Cables cross under the deck of a steered drive wheel, only 45 mm above the top of its turning tread, and a guard must keep them off it. Taking the steering axis and the deck's underside as datum, the guard hangs on four M5 threads at x = ±50, y = ±78 mm, between fork plates whose inner faces are at x = ±95 mm and cross members that begin at y = ±114 mm. Cables up to 20 mm thick enter through notches in the fork plates, 70 mm wide and 35 mm deep, and rise through a 120 mm hole in the middle of the deck; one clip hangs 21 mm down beside that hole. It carries only the cables' weight, gets wet and dirty, and is needed 200 times a year.

A shallow tray does this with one sheet: a floor under the cables, two webs and two flanges against the deck. I laser-cut it from 1.52 mm DC01 and make four bends on the brake, with a 2 mm inside radius.

The floor's upper face is 35 mm below the deck, level with the bottoms of the fork's notches. Cables then meet no step as they enter. The underside stays 8.5 mm above the tread.

The webs stand 132 mm apart, outside the 120 mm hole, so cables can bend upward anywhere in it. At 188 mm long, the tray leaves 1 mm to each fork plate, too little for a cable to slip through.

The flanges reach 86 mm from the middle, which gives the screw heads flat sheet beyond the bends. The 6 mm holes allow for bending error. With so little load, thicker sheet would only take clearance from the tread. Powder coating protects it from the wet.

CAD program (FreeCAD, mm):

```python
"""Cable guard."""

import FreeCAD as App
import Part
from FreeCAD import Vector
import math

GUARD_T, GUARD_BEND, GUARD_L, GUARD_HALF, GUARD_EDGE, GUARD_SCREWS, GUARD_HOLE = 1.52, 2, 188, 66, 86, (50, 78), 6  # between the cables and the tread
NOTCH_H = 35
GUARD_HOLES = [(side * GUARD_SCREWS[0], end * GUARD_SCREWS[1]) for side in (-1, 1) for end in (-1, 1)]


def rounded(corners, x):
    """Closed wire at x through square corners (y, z, radius); the first corner is sharp."""
    points = [Vector(x, y, z) for y, z, r in corners]
    edges = []
    start = points[0]
    for i in range(1, len(points)):
        corner, r = points[i], corners[i][2]
        back = (points[i - 1] - corner).normalize()
        ahead = (points[(i + 1) % len(points)] - corner).normalize()
        edges.append(Part.makeLine(start, corner + back * r))
        start = corner + ahead * r
        if r:
            middle = corner + (back + ahead) * (r * (1 - math.sqrt(0.5)))
            edges.append(Part.Arc(corner + back * r, middle, start).toShape())
    edges.append(Part.makeLine(start, points[0]))
    return Part.Wire(edges)


# one half of the section: upper and lower side of the sheet, from the floor out to the edge
upper = [
    (GUARD_HALF, -NOTCH_H, GUARD_BEND),
    (GUARD_HALF, 0, GUARD_BEND + GUARD_T),
    (GUARD_EDGE, 0, 0),
]
lower = [
    (GUARD_HALF + GUARD_T, -NOTCH_H - GUARD_T, GUARD_BEND + GUARD_T),
    (GUARD_HALF + GUARD_T, -GUARD_T, GUARD_BEND),
    (GUARD_EDGE, -GUARD_T, 0),
]
section = [(-y, z, r) for y, z, r in upper[::-1]] + upper + lower[::-1] + [(-y, z, r) for y, z, r in lower]

guard = Part.Face(rounded(section, -GUARD_L / 2)).extrude(Vector(GUARD_L, 0, 0))
guard = guard.cut([Part.makeCylinder(GUARD_HOLE / 2, GUARD_T, Vector(x, y, -GUARD_T)) for x, y in GUARD_HOLES])

result = guard
Part.show(result)
```
